Under the plastic canopy of a spraying drone lies the flight controller, and this part keeps mist and rinsing water from creeping in between canopy and deck plate; 50 are needed a year. Measured from the canopy's centre, its rim is a 170 mm square outside with 29 mm corners and 162 mm inside, with a 12 mm wide lug on each side whose screw is 91 mm out; an 8 mm round stop under each lug holds the rim 2 mm above the plate, and no lug should be pushed up with more than 50 N. Screw heads 7 mm across stand 2 mm above the plate at 74.2 and 47.4 mm from the two centre lines, in all eight such places.

Weak plastic lugs rule out solid rubber, so this is soft closed-cell EPDM sponge, cut from 3 mm sheet. The stops close it to 2 mm, a squeeze of one third. At about 50 kPa over some 2,800 mm² under rim and lugs, that takes 140 N, or 35 N a lug.

The outside follows the canopy's rim and lugs. The inside is a 156 mm square, which makes the strip 7 mm wide under a 4 mm rim. The extra 3 mm lies inward, so the strip can't roll out from under the rim. It can go no further: the screw heads are only about 0.25 mm away.

Each ear has an 8.5 mm hole that drops over a stop. That locates the gasket without glue and lets the stop bear on the plate.

The part in CadQuery (millimetres):

```python
"""Canopy gasket. Soft closed-cell EPDM sponge (ASTM D1056 2A1), squeezed by a third. The canopy's stops pass its ears and locate it."""

import cadquery as cq

CANOPY_W = 168
CANOPY_R = 28
CANOPY_LUG_AT = 91
CANOPY_GASKET_T = 3
CANOPY_GASKET_RIM = 6
CANOPY_STOP_D = 8
PRINT_PLAY = 0.5


def quartered(*spots):
    """The spots, repeated at each quarter turn."""
    return [p for x, y in spots for p in ((x, y), (-y, x), (-x, -y), (y, -x))]


CANOPY_SPOTS = quartered((CANOPY_LUG_AT, 0))


def rounded_square(w, r, t):
    """A square plate with rounded corners, standing on XY."""
    return cq.Workplane("XY").rect(w, w).extrude(t).edges("|Z").fillet(r)


def canopy_foot(rim, hole, t):
    """The canopy's rim with its four lugs."""
    foot = rounded_square(CANOPY_W + 2, CANOPY_R + 1, t)
    for way in (0, 90):
        foot = foot.union(cq.Workplane("XY").slot2D(2 * CANOPY_LUG_AT + 12, 12, way).extrude(t))
    foot = foot.cut(rounded_square(CANOPY_W - 2 * rim, CANOPY_R - rim, t))
    return foot.faces(">Z").workplane(origin=(0, 0, 0)).pushPoints(CANOPY_SPOTS).hole(hole)


result = canopy_foot(CANOPY_GASKET_RIM, CANOPY_STOP_D + PRINT_PLAY, CANOPY_GASKET_T)
```
